Closed end of a hydraulic cylinder on a scrap grab. Datum: the end of the barrel, on its axis.

- Barrel: 125 mm bore, 150 mm outside. A guard slides along three sides of it with 3 mm or more to spare, so nothing may stand out past the barrel's skin there.
- Mounting eye: its foot, 94 x 80 mm, sits on the cap 50 mm behind the datum.
- Piston: its face stops 10.5 mm in front of the datum. A cushion spear, 62.4 mm in diameter and 26 mm long, projects from it toward the cap.
- When the spear is in, oil must still reach the port.
- Port: M22 x 1.5 to ISO 9974, in the side that the guard leaves open.
- 300 bar: 368 kN into the eye when a bite stalls, and into the barrel when the piston rests on its far stop.
- 72 a year.

At rest the spear reaches 15.5 mm behind the datum. A 63 mm bore takes it with 0.3 mm a side, and runs 35 mm deep so that there is room beyond its end. The 12 mm way from the port opens there, about 6 mm past the spear, and so is never covered.

Behind the bore 15 mm of steel remains. As a plate held at its rim it sees 0.75 x 30 x 31.5² / 15² = 99 MPa, even without the eye's support.

The cap is turned from S355 bar, because it is welded on both sides. A 5 mm spigot centres it in the barrel and backs the seam, and a 30° bevel lets the weld go right through. The outside is 150 mm, so the seam can be dressed flush for the guard. The port's sealing face is sunk 2 mm into the side and milled after welding.

CAD program (OpenSCAD, mm):

```openscad
// Cylinder cap. z = 0 is the face that the eye sits on, and z runs toward the barrel, whose end, the datum, is at z = 50.

$fn = 192;
eps = 0.01;

LEAD_IN = 1;
BORE = 125;
BARREL_D = 150;
CAP_L = 50;
CAP_TOP_D = 132;
CAP_CONE = 7;
CAP_SPIGOT = 5;
CAP_PORT_AT = 22;
CAP_SPOT = 2;
// ISO 9974-1 M22 x 1.5
PORT = 22;
PORT_PITCH = 1.5;
PORT_DEPTH = 17;
PORT_WAY = 12;
PORT_SPOT_D = 32;
SEAM_ANGLE = 30;
SEAM_ROOT_FACE = 1.5;
REGISTER_PLAY = 0.06;
SPEAR_BORE = 63;
SPEAR_BORE_L = 40;

// Revolves a section of (diameter, z) points about Z.
module turned(points) {
    rotate_extrude()
        polygon([for (p = points) [p[0] / 2, p[1]]]);
}

// A blind hole with the drill's point, down from z = 0.
module drilled(d, depth, point = 140) {
    turned([[0, 1], [d, 1], [d, -depth], [0, -depth - d / 2 / tan(point / 2)]]);
}

// A blind thread, drilled three pitches deeper.
module tapped(d, depth, pitch) {
    drilled(round((d - pitch + 0.01) * 10) / 10, depth + 3 * pitch);
    translate([0, 0, -depth])
        cylinder(d = d, h = depth + eps);
}

// One side of a V butt at z, from the barrel's skin in to its root face; the piece lies toward way.
function seam(backing_d, z, way) =
    let (root = backing_d + 2 * SEAM_ROOT_FACE)
    [[BARREL_D, z + way * (BARREL_D - root) / 2 * tan(SEAM_ANGLE)], [root, z]];

CAP_END = CAP_L + CAP_SPIGOT;
CAP_SPIGOT_D = BORE - REGISTER_PLAY;
CAP_PROFILE = [
    [CAP_TOP_D, 0],
    [BARREL_D, CAP_CONE],
    each seam(BORE, CAP_L, -1),
    [CAP_SPIGOT_D, CAP_L],
    [CAP_SPIGOT_D, CAP_END - LEAD_IN],
    [CAP_SPIGOT_D - 2 * LEAD_IN, CAP_END]
];
CAP_BORE = [
    [SPEAR_BORE + 2 * LEAD_IN, CAP_END],
    [SPEAR_BORE, CAP_END - 2 * LEAD_IN],
    [SPEAR_BORE, CAP_END - SPEAR_BORE_L]
];
CAP_WAY = (BARREL_D - SPEAR_BORE) / 2;

difference() {
    turned([[0, 0], each CAP_PROFILE, each CAP_BORE, [0, CAP_END - SPEAR_BORE_L]]);

    translate([CAP_SPOT - BARREL_D / 2, 0, CAP_PORT_AT])
        rotate([0, -90, 0]) {
            cylinder(d = PORT_SPOT_D, h = 2 * CAP_SPOT);
            tapped(PORT, PORT_DEPTH, PORT_PITCH);
            drilled(PORT_WAY, CAP_WAY);
        }
}
```
